Two of these discs carry eight rollers round inside a peristaltic pump head, which makes 4,000 a year. From the shaft's axis and the disc's inner face, the shaft offers a 17.03 mm seat behind a 19.5 mm collar, and 4 mm axles, evenly spaced at a radius of 17 mm, are pressed 3 mm deep into each disc; the discs' inner faces stand 14 mm apart. The tie rods' bosses leave a free radius of 28 mm, a bearing housing begins 6 mm outward from the inner face, one axle may take the tube's full 60 N at 100 rpm, and splashes of water and ethanol must do no harm.

The disc's accuracy lies in its holes, since they place the rollers and so the squeeze on the tube. Flat 3 mm stainless 304 is enough: the laser cuts the blank, and one jig guides the drilling and reaming of the bore and all eight holes.

The bore is 17.00 mm for a 0.03 mm press on the shaft. The axle holes are 3.98 mm, so the axles hold without rings or screws.

At 46 mm across, the disc keeps 4 mm of metal outside each hole and stays well inside the tie rods. Its 3 mm thickness matches the axles' grip and leaves 3 mm to the bearing housing.

An axle's 60 N is shared by the two discs, so each hole bears 30 / (4 × 3) = 2.5 MPa.

CAD program (OpenSCAD, mm):

```openscad
// Rotor disc.

$fn = 96;

SEAT_D = 17;
DISC_D = 46;
DISC_T = 3;
ROLLERS = 8;
ORBIT_R = 17;
AXLE_D = 4;

linear_extrude(DISC_T)
    difference() {
        circle(d = DISC_D);
        circle(d = SEAT_D);
        for (k = [0 : ROLLERS - 1])
            rotate(k * 360 / ROLLERS)
                translate([0, ORBIT_R])
                    circle(AXLE_D / 2 - 0.01);
    }
```
